- Carries a tilting 7 g camera above a 63 g quadcopter.
- Datum: deck centre; x left, y rear, z up. Bosses at (±36, 0) and (0, 46.5), z 0, take 1.7 mm thread-forming screws with 3.2 mm heads.
- Duct rims, radius 30.3 about (±34, ±34), rise to z 4.1; keep the 25 mm above them free.
- A cover reaches x ±28.2 and y 40.6.
- Tilt axis: along x at y 0, z 34.5. The camera case has a rubber bush each side, bore 2.1, 4.3 deep, outer faces 28.0 apart. It is split through this axis and closes round the bushes once they are on their pins.
- Stop the case at 30 degrees nose-up by its flat back, 7.7 behind the axis. Stop it at 5 degrees down by its central lug, whose top is then level, 1.0 below the axis, and reaches 12.3 behind it.
- At axis height the antenna and its clip sweep to 11.6 behind it, and 1.0 higher to 12.8, between x 6 and 13.
- 50,000 a year; 1.5 m falls, camera first.

A camera-first fall brings 0.063 x 9.81 x 1.5 = 0.93 J, which the legs should absorb by bending. I therefore choose nylon, moulded in one piece; the fall itself must be tested.

Three arched legs stay in the planes between the ducts, clear of the inlets. At the side feet the gap is 7.4 mm and the foot 4.2, so 1.6 mm is free on each side. The feet are 2.5 mm thick under the screw heads.

On top sits a U-shaped yoke, 37 mm wide and 2 thick. Its arms stand 28 mm apart and touch the bushes. Pins of 2.4 mm, 3.9 long, squeeze into the 2.1 mm bores; thicker round roots blend them into the arms.

A tooth in the middle of the rear bar makes both stops: a 30 degree face for the case's back and a flat underside for the lug. Beside it the bar is cut back to 12.9 mm behind the axis, and bevelled to 13.7 at its top, where the antenna swings.

The model, in build123d:

```python
"""Cage. Here z = 0 lies 30.5 below the brief's datum: the deck, on which the feet stand, is at DECK_Z."""

import math
from functools import cache
from build123d import *

DRAFT = 0.5
DECK_Z = 30.5
SIDE_SCREW_X, REAR_SCREW_Y, BOSS_D = 36, 46.5, 4.2
CLEAR_D = 1.9
PIVOT_Z, YOKE_T = 65, 2.0
YOKE_X, YOKE_Y, YOKE_BAR, YOKE_ARM, YOKE_CORNER = 18.5, 15.5, 4.0, 4.5, 3.2
LEG_W, FOOT_TOP = 3.6, 33
PIN_D, PIN_L = 2.4, 3.9
PIN_ROOT_D, PIN_ROOT_L = 3.6, 4.3
TOOTH_Y, TOOTH_W, TOOTH_H = 10.5, 2.4, 3.6  # the tilt's stop, on the middle of the yoke's bar
BAY_X, BAY_Y, BAY_BEVEL = 5.3, 12.9, 0.8  # the bar is cut back where the antenna and its clip swing
YOKE_TOP, YOKE_UNDER = PIVOT_Z + YOKE_T / 2, PIVOT_Z - YOKE_T / 2
SIDE_LEG = ([(YOKE_X, YOKE_TOP), (23.5, 63.2), (28, 57.7), (31.3, 50), (33, 42), (33.7, FOOT_TOP)],
            [(YOKE_X, YOKE_UNDER), (22.4, 61.7), (26.5, 56.7), (29.6, 49.5), (31.2, 41.8), (32, DECK_Z)])
REAR_LEG = ([(YOKE_Y, YOKE_TOP), (24, 64.8), (32.1, 61.3), (38.7, 54), (42.7, 44), (44.2, FOOT_TOP)],
            [(YOKE_Y, YOKE_UNDER), (23.7, 62.9), (31.1, 59.7), (37.1, 53.1), (40.9, 43.5), (42.5, DECK_Z)])
CASE_BACK = 7.7
TILT_RANGE = [-5, 30]


def taper(height, draft=DRAFT):
    return height * math.tan(math.radians(draft))


def leg_line(points):
    start, second = Vector(*points[0]), Vector(*points[1])
    return Edge.make_spline([Vector(*point) for point in points], tangents=[((second - start).normalized() + Vector(1, 0)).normalized(), Vector(0.04, -1)])


def leg(lines, screw):
    """An arched leg along +x, and its foot."""
    outer, inner = lines
    height = YOKE_TOP - DECK_Z
    wide = LEG_W + 2 * taper(height)
    with BuildPart() as arch:
        with BuildSketch(Plane.XZ):
            with BuildLine():
                add([leg_line(outer), leg_line(inner)])
                Line(outer[0], inner[0])
                Polyline(outer[-1], (outer[-1][0], DECK_Z), inner[-1])
            make_face()
        extrude(amount=LEG_W, both=True)
        with BuildSketch(Plane.XY.offset(DECK_Z)) as foot:
            with Locations((screw + BOSS_D / 2, 0)):
                Rectangle(BOSS_D + 1.2, wide + 0.2, align=(Align.MAX, Align.CENTER))
            fillet(foot.vertices().group_by(Axis.X)[-1], 1.6)
        extrude(amount=FOOT_TOP - DECK_Z, taper=DRAFT)
        with BuildSketch(Plane.YZ):
            with Locations((0, DECK_Z)):
                Trapezoid(wide, height, 90 - DRAFT, align=(Align.CENTER, Align.MIN))
        extrude(amount=screw + BOSS_D, mode=Mode.INTERSECT)
        with Locations((screw, 0, FOOT_TOP)):
            Hole(CLEAR_D / 2, FOOT_TOP - DECK_Z)
    return arch.part


@cache
def make_cage():
    side, rear = leg(SIDE_LEG, SIDE_SCREW_X), leg(REAR_LEG, REAR_SCREW_Y)
    inner = YOKE_X - YOKE_ARM
    with BuildPart() as cage:
        with BuildSketch(Plane.XY.offset(PIVOT_Z)) as yoke:
            front = LEG_W / 2 + 0.2
            with Locations((0, -front)):
                Rectangle(2 * YOKE_X, YOKE_Y + front, align=(Align.CENTER, Align.MIN))
                Rectangle(2 * inner, YOKE_Y - YOKE_BAR + front, align=(Align.CENTER, Align.MIN), mode=Mode.SUBTRACT)
            fillet(yoke.vertices().group_by(Axis.Y)[2], YOKE_CORNER)
            fillet(yoke.vertices().group_by(Axis.Y)[1], 1.2)
            with Locations((inner, BAY_Y)):
                RectangleRounded(inner - BAY_X, YOKE_Y / 2, 1.2, align=(Align.MAX, Align.MAX), mode=Mode.SUBTRACT)
        extrude(amount=YOKE_T / 2, both=True)
        with BuildSketch(Plane.YZ.offset(BAY_X)):
            Polygon((YOKE_Y - YOKE_BAR, PIVOT_Z), (BAY_Y, PIVOT_Z), (BAY_Y + BAY_BEVEL, YOKE_TOP), (YOKE_Y - YOKE_BAR, YOKE_TOP), align=None)
        extrude(amount=inner - BAY_X, mode=Mode.SUBTRACT)
        # Tooth: the case's back lies on its sloping face at the top of the tilt
        with BuildSketch(Plane.YZ):
            up = math.radians(TILT_RANGE[1])
            nose, crest = (TOOTH_Y * math.cos(up) - CASE_BACK) / math.sin(up), (CASE_BACK + TOOTH_H * math.sin(up)) / math.cos(up)
            with Locations((0, PIVOT_Z)):
                Polygon((TOOTH_Y, -YOKE_T / 2), (YOKE_Y - 1, -YOKE_T / 2), (YOKE_Y - 1, YOKE_T / 2), (crest + 1, TOOTH_H), (crest, TOOTH_H), (TOOTH_Y, nose), align=None)
        extrude(amount=TOOTH_W / 2, both=True)
        with PolarLocations(0, 2):
            add(side)
        add(rear, rotation=(0, 0, 90))
        # Pivot pins, with a lead-in for the bushes, on round roots that fade into the arms
        with BuildSketch(Plane.XY.offset(PIVOT_Z)):
            r = PIN_D / 2
            Polygon((inner - PIN_L, 0), (inner + PIN_ROOT_L, 0), (inner + PIN_ROOT_L, YOKE_T / 2 - 0.1), (inner + 0.8, PIN_ROOT_D / 2), (inner, PIN_ROOT_D / 2), (inner, r),
                    (inner - PIN_L + 0.4, r), (inner - PIN_L, r - 0.4), align=None)
            mirror(about=Plane.YZ)
        revolve(axis=Axis((0, 0, PIVOT_Z), (1, 0, 0)))
    return cage.part


result = make_cage()
```
